Under each rear rotor hangs a hollow rod that carries a spray head. It splits along an upright plane; this is the half that closes it. Datum: the rotor axis and arm centre, in millimetres inboard/below.

- Hanger: on the rotor axis, a 26 mm neck from 182 to 194 below, between larger shoulders.
- Spray head: 0.25 kg, up to 0.2 N·m. A 24 mm neck, upright, centred 86 inboard, from 322 up to 312 below, with a 28 mm collar above.
- Each neck has a 4 mm hole facing this half, at 188.5 and 315.5 below.
- Valve: 26 mm body, upright, centred at 8/262, with 29 mm collars 22.6 apart and a 12 mm outlet downward.
- Other half: the same outline on the split plane, with 3 mm screw pilots at 28/214, 90/294 and 42/282.

Pesticide, rotor wash. 60,000 a year.

The rod has to hold three round units and hide a hose, so each half is a shell with half-round seats. I mould it in glass-filled nylon, 2.5 mm thick and 21 mm deep.

The end walls and two ribs, 1.8 mm thick, fit inside the necks, between their shoulders. They carry the weight without any screw in the hanger or the spray head. Two more ribs sit between the valve's collars. A 4 mm peg enters each neck's hole, so neither the rod nor the head can turn.

Three bosses with clearance holes, tapering from 4.2 to 3.8 mm, line up with the pilots of the other half. The seats, ribs, pegs and bosses all draw square to the split plane, so the tool needs no slides. Removing three screws opens the whole rod.

The part in FreeCAD (millimetres):

```python
"""Spray rod lid, lying on its split plane: x runs outboard from the rotor axis, y down from the arm's centre, z out from the split.

rod_half is drawn with y up; the mirror at the end turns y downward.
"""

import math
import FreeCAD as App
import Part
from FreeCAD import Vector

Y = Vector(0, 1, 0)
Z = Vector(0, 0, 1)
ADAPTER_NECK = (182, 194, 26)
ROD_HALF = 21
ROD_WALL = 2.5
ATOMIZER_X = -86
ATOMIZER_TOP = -322
ROD_OUTLINE = [(19, -182), (19, -225), (14, -292), (-34, -296), (-58, -322), (-112, -322), (-110, -296), (-44, -204), (-19, -182)]
ROD_SCREWS = [(-28, -214), (-90, -294), (-42, -282)]
VALVE_AT = (-8, -262)
KEY_D = 4
ADAPTER_KEY = 188.5
ATOMIZER_KEY = 6.5


def tan(degrees):
    return math.tan(math.radians(degrees))


def rect(x0, x1, y0, y1):
    return [(x0, y0), (x1, y0), (x1, y1), (x0, y1)]


def corners(points, z=0):
    """Each corner with its radius and the unit ways to the corner before and after it."""
    spots = [Vector(p[0], p[1], z) for p in points]
    for k, p in enumerate(points):
        back = (spots[k - 1] - spots[k]).normalize()
        on = (spots[(k + 1) % len(spots)] - spots[k]).normalize()
        yield spots[k], p[2] if len(p) > 2 else 0, back, on


def outline(points, z=0):
    """A closed wire at height z through corners (x, y) or (x, y, radius)."""
    turns, edges = [], []
    for at, r, back, on in corners(points, z):
        if r:
            half = math.acos(max(-1, back.dot(on))) / 2
            middle = (back + on).normalize()
            turns.append((at + back * (r / math.tan(half)), at + middle * (r / math.sin(half) - r), at + on * (r / math.tan(half))))
        else:
            turns.append((at,))
    for turn, following in zip(turns, turns[1:] + turns[:1]):
        if len(turn) > 1:
            edges.append(Part.Arc(*turn).toShape())
        if (following[0] - turn[-1]).Length > 1e-6:
            edges.append(Part.LineSegment(turn[-1], following[0]).toShape())
    return Part.Wire(edges)


def inset(points, by):
    """The same corners, with every side moved inward."""
    sense = math.copysign(1, sum(a[0] * b[1] - a[1] * b[0] for a, b in zip(points, points[1:] + points[:1])))
    moved = []
    for at, r, back, on in corners(points):
        turn = on.cross(back).z * sense
        to = at + (back + on) * (by / turn)
        moved.append((to.x, to.y, max(r - math.copysign(1, turn) * by, 0.2) if r else 0))
    return moved


def pad(points, height, draft):
    """An extrusion that narrows by its draft."""
    return Part.makeLoft([outline(points), outline(inset(points, height * tan(draft)), height)], True, True)


def peg(at, along, d, length, draft=0):
    """A round boss or pocket that narrows by its draft."""
    return Part.makeCone(d / 2, d / 2 - length * tan(draft), length, Vector(*at), along)


def rod_body(under):
    """Half of the spray rod lying on its seam, or a surface that far under its skin."""
    rows = ((0, under), (ROD_HALF - 6 - 0.4 * under, 0.3 + under), (ROD_HALF - under, 6 + 0.4 * under))
    return Part.makeLoft([outline(inset([(x, y, 9) for x, y in ROD_OUTLINE], by), z) for z, by in rows], True, True)


ATOMIZER_NECK, VALVE_D = 24, 26


def rod_openings():
    """Half-round seats for the necks of the hanger (adapter) and the spray head (atomizer), and for the valve's outlet and body."""
    seats = []
    for x, y, d, length in (
        (0, -ADAPTER_NECK[1] - 1, ADAPTER_NECK[2], 16),
        (ATOMIZER_X, ATOMIZER_TOP - 2, ATOMIZER_NECK, 16),
        (VALVE_AT[0], VALVE_AT[1] - 38, 12, 14),
        (VALVE_AT[0], VALVE_AT[1] - 20, VALVE_D, 40),
    ):
        at = Vector(x, y, 0)
        # the cylinder's seam is turned down, clear of the lid
        seats.append(Part.makeCylinder(d / 2, length, at, Y).rotated(at, Y, 90))
    return seats


def rod_half():
    rod = rod_body(0).cut(rod_body(ROD_WALL))
    inside = []
    for x0, x1, y in ((-23, 17, 1.3 - ADAPTER_NECK[1]), (ATOMIZER_X - 23, ATOMIZER_X + 30, ATOMIZER_TOP + 8.7), (-28, 14.5, VALVE_AT[1] + 10), (-28, 13, VALVE_AT[1] - 10)):
        inside.append(pad(rect(x0, x1, y - 0.9, y + 0.9), ROD_HALF, -0.8).common(rod_body(1)))
    for x, y in ROD_SCREWS:
        inside.append(peg((x, y, 0), Z, 8, ROD_HALF - 1, -1))
    for part in inside:
        rod = rod.fuse(part).removeSplitter()
    for seat in rod_openings():
        rod = rod.cut(seat)
    for x, y in ((0, -ADAPTER_KEY), (ATOMIZER_X, ATOMIZER_TOP + ATOMIZER_KEY)):
        rod = rod.fuse(peg((x, y, ROD_HALF - 2.4), -Z, KEY_D, 8.6, 1))  # keys the neck against turning
    for x, y in ROD_SCREWS:
        rod = rod.cut(Part.makeCone(2.1, 1.9, ROD_HALF, Vector(x, y, 0)))
    return rod.removeSplitter()


piece = rod_half()

result = piece.mirror(Vector(0, 0, 0), Y)
Part.show(result)
```
